- Closes a robot's greased gear room, carries the motor, and supports the rear of a hollow shaft at 2,175 rpm.
- Datum: the housing's face, 158 mm across, and the shaft's axis. Distances run outward; angles run anticlockwise, seen from the gears.
- Housing: five M5 at 0, 62, 125, 188 and 250°, and two 4 mm pins at 30 and 220°, all on a 142 mm circle. Round the motor's axis its face bulges out, 72 mm across, with a 60 mm opening for the pinion.
- Bearing 65 × 85 × 10, from 0 to 10 mm; it must float lengthwise.
- The shaft's 65 mm seal track runs from 10.5 to 19 mm.
- Motor: seat at 20 mm, centre 70 mm away at −55°, 50 mm pilot, four M5 on a 70 mm circle at −10, 80, 170 and 260°. Its pinion, 44 mm across, must come out with it.
- One M6 cable saddle at 90°, on a 140 mm circle.
- Yearly need: 1,500.

The motor's seat fixes the thickness at 20 mm. That is a flat plate with two large openings, so it is gravity die cast in A356, faced on both sides and bored.

Both bores are cut in one clamping, since they set the gears' 70 mm centres. The remaining holes are drilled in a jig that locates in them. The 50 mm pilot bore goes right through, and lets the 44 mm pinion out.

The bearing's seat is 85.01 mm across and 10.5 mm deep, so the ring can float. An 80 × 8 mm seat from the outside takes the lip seal, and a 1.5 mm land parts the two.

The outline is the housing's circle, drawn out round two of the motor's screws. The weak place is the wall between bearing seat and motor bore: 70 − 42.5 − 25 = 2.5 mm, and 2 mm at the seat's lead-in. The loads there are small, but boring must be gentle.

The model, in FreeCAD:

```python
"""Roll cover. X runs along the shaft's axis toward the gears: the housing's face lies at X = 122, and the motor's seat at X = 102. Angles run from Y toward Z."""

import math
import FreeCAD as App
import Part
from FreeCAD import Vector


def ring(circle, count, start=0, at=(0, 0)):
    return fan(circle, [start + 360 * k / count for k in range(count)], at)


def fan(circle, angles, at=(0, 0)):
    return [(at[0] + circle / 2 * math.cos(math.radians(a)), at[1] + circle / 2 * math.sin(math.radians(a))) for a in angles]


DRAFT = 1.5
LEAD_IN = 0.5
RING_PLAY = 0.01
CLEAR = {3: 3.4, 4: 4.5, 5: 5.5, 6: 6.6, 8: 9, 10: 11, 12: 13.5, 16: 18}
ROLL_MOTOR_PILOT, ROLL_MOTOR_CIRCLE = 50, 70
BARREL = 158
BARREL_BACK = 122
ROLL_TEETH, ROLL_PINION_TEETH, ROLL_ANGLE = 98, 42, -55  # the pinion passes the motor's pilot bore
ROLL_MOTOR_AT = fan(ROLL_TEETH + ROLL_PINION_TEETH, (ROLL_ANGLE,))[0]
ROLL_COVER_FACE, ROLL_COVER_SCREWS, ROLL_COVER_DOWELS = 102, fan(142, (0, 62, 125, 188, 250)), fan(142, (30, 220))
ROLL_COVER_CLIP = fan(140, (90,))
ROLL_BEARING = (65, 85, 10)
ROLL_SEAL = (64.9, 80, 8)
CENTRE = ((0, 0),)


def outline(circles, t, grow=0):
    """The wire at X = t of a band that runs anticlockwise round the circles."""
    normals = []
    for (ay, az, ra), (by, bz, rb) in zip(circles, circles[1:] + circles[:1]):
        lean = (ra - rb) / math.hypot(by - ay, bz - az)
        normals.append(math.atan2(bz - az, by - ay) - math.acos(lean))
    arcs = []
    for i, (y, z, r) in enumerate(circles):
        start = normals[i - 1]
        sweep = (normals[i] - start) % (2 * math.pi)
        arcs.append([Vector(t, y + (r + grow) * math.cos(a), z + (r + grow) * math.sin(a))
                     for a in (start, start + sweep / 2, start + sweep)])
    edges = []
    for arc, following in zip(arcs, arcs[1:] + arcs[:1]):
        edges += [Part.Arc(*arc).toShape(), Part.LineSegment(arc[2], following[0]).toShape()]
    return Part.Wire(edges)


def hole(d, a, b, points=CENTRE):
    return [Part.makeCylinder(d / 2, abs(b - a), Vector(a, y, z), Vector(b - a, 0, 0)) for y, z in points]


def bore(d, a, b, points=CENTRE):
    """A seat with a lead-in at its mouth a."""
    leads = [Part.makeCone(d / 2 + LEAD_IN, d / 2, LEAD_IN, Vector(a, y, z), Vector(b - a, 0, 0)) for y, z in points]
    return hole(d, a, b, points) + leads


def motor_screws(at=(0, 0), turn=0):
    return ring(ROLL_MOTOR_CIRCLE, 4, 45 + turn, at)


def roll_cover_outline():
    corners = motor_screws(ROLL_MOTOR_AT, ROLL_ANGLE)
    return [(0, 0, BARREL / 2), (*corners[3], 11), (*corners[0], 11)]


def roll_cover_casting():
    front = BARREL_BACK + 1  # the draft starts at the casting's unmachined face
    sections = [outline(roll_cover_outline(), t, -(front - t) * math.tan(math.radians(DRAFT)))
                for t in (ROLL_COVER_FACE, BARREL_BACK)]
    return Part.makeLoft(sections, True, True)


cuts = hole(6, ROLL_COVER_FACE, BARREL_BACK, ROLL_COVER_CLIP)
cuts += bore(ROLL_BEARING[1] + RING_PLAY, BARREL_BACK, BARREL_BACK - ROLL_BEARING[2] - 0.5)
cuts += bore(ROLL_SEAL[1], ROLL_COVER_FACE, ROLL_COVER_FACE + ROLL_SEAL[2])
cuts += hole(ROLL_SEAL[1] - 2, ROLL_COVER_FACE, BARREL_BACK)
cuts += bore(ROLL_MOTOR_PILOT, ROLL_COVER_FACE, BARREL_BACK, [ROLL_MOTOR_AT])
cuts += hole(5, ROLL_COVER_FACE, BARREL_BACK, motor_screws(ROLL_MOTOR_AT, ROLL_ANGLE))
cuts += hole(CLEAR[5], ROLL_COVER_FACE, BARREL_BACK, ROLL_COVER_SCREWS)
cuts += hole(4.02, ROLL_COVER_FACE, BARREL_BACK, ROLL_COVER_DOWELS)

cover = roll_cover_casting()
for tool in cuts:
    cover = cover.cut(tool)

result = cover.removeSplitter()
Part.show(result)
```
